Please design the piece that keeps a roller bearing's inner ring on the end of a pump shaft. The ring is 25 mm in bore and 31.5 mm outside; its outer face is the datum. The shaft ends 0.5 mm inside that face, with an M6 thread 15 mm deep on its axis.

For service, a fitter pulls the pump's cover off, and the outer ring comes with it. Its rollers, which lie on a 31.52 mm circle, must pass over your piece, and must find their way back on when the cover returns. A shaft seal with a 35 mm lip passes too.

A fixed cap closes the space 5.5 mm in front of the datum; nothing may touch it. The shaft turns at 1,750 rpm and reaches about 155 °C. The bearing carries no thrust.

The rollers set the diameter. At 31 mm the disc lies 0.25 mm inside the ring's track all round, yet covers nearly the whole face of the ring. Because the shaft ends 0.5 mm short, the disc bears on the ring and not on the shaft.

Its edge tapers to 29.4 mm at the outer face. This cone centres the rollers as the cover is pushed back on.

The disc is 4 mm thick, with a countersink for an M6 flat-head screw. The head, 13.4 mm across, ends flush, so 1.5 mm stays free in front of the cap. A raised head of 6 mm would strike it.

I turn it from C45 bar: profile, hole and countersink all share one axis.

The model, in build123d:

```python
"""Retaining disc. Holds the roller bearing's inner ring; the rollers and the seal pass over it."""

from build123d import *

RETAINER_D = 31
RETAINER_T = 4


def turned(*profile):
    """A half section (radius, z), revolved about Z."""
    with BuildPart() as body:
        with BuildSketch(Plane.XZ):
            Polygon(*profile, align=None)
        revolve(axis=Axis.Z)
    return body.part


CLAMP_SINK, RETAINER_CONE = 13.44, 0.8  # ISO 10642 M6; the cone that leads the rollers onto their ring
d = RETAINER_D
thickness = RETAINER_T
cone = RETAINER_CONE

with BuildPart() as disc:
    add(turned((3.3, 0), (d / 2, 0), (d / 2 - cone, thickness), (CLAMP_SINK / 2, thickness), (3.3, thickness - CLAMP_SINK / 2 + 3.3)))

result = disc.part
```
